Air that slips past the filter of a robot vacuum carries fine dust into the blower, so the filter must seal against the wall of the bin. Its face measures 52 × 44 mm; the wall behind it leans by 0.6°, which leaves a gap of 2.5 mm at one long edge and 2.95 mm at the other. A 24 mm port in the wall lies 10.4 mm along and 3 mm above the filter's middle. The filter slides in parallel to the wall and is pressed 1.3 mm toward it only in the last 7 mm. At the end where it enters, which is the port's end, the wall bends inward from 23.9 mm off the filter's middle, by 0.4 mm per millimetre. Needed: 300,000 a year, for dusty air and rinsing.

What matters here is the uneven gap. Foam 3 mm thick would be squeezed by 17 % at one edge and barely touched at the other. At 4 mm the squeeze runs from 26 to 38 % on the flat of the wall. The outer 1.9 mm of the seal at the port's end lies where the wall bends in by up to 0.8 mm; there the squeeze rises to 58 % at the very edge, which soft foam takes. So the frame seals all round.

The seal is a die-cut foam frame of 51.6 × 43.6 mm, 0.2 mm inside the filter's outline on each side, and 6 mm wide. Near the port's edge 3.4 mm of that width still bears on the wall; the inner 2.6 mm overhangs the port and covers a small part of it, which I accept. Glued to the wall, the seal stays in the bin when the filter is changed. As the filter presses only at the end of its way, the gap is 1.3 mm wider on the rest of its travel: it rubs the foam by 0.2 mm at most on the flat of the wall, and by up to 1 mm where the wall bends in.

CAD program (FreeCAD, mm):

```python
"""Filter seal."""

import FreeCAD as App
import Part
from FreeCAD import Vector

FILTER = (12, 52, 44)


def oblong(w, h, t, r):
    box = Part.makeBox(w, h, t, Vector(-w / 2, -h / 2, 0))
    corners = [e for e in box.Edges if e.BoundBox.ZLength > t / 2]
    return box.makeFillet(r, corners)


FILTER_SEAL = (6, 4)  # the filter squeezes it by 26 to 38 % on the flat of the wall

(w, t), d, h = FILTER_SEAL, FILTER[1] - 0.4, FILTER[2] - 0.4

result = oblong(d, h, t, 1).cut(oblong(d - 2 * w, h - 2 * w, t, 1))
Part.show(result)
```
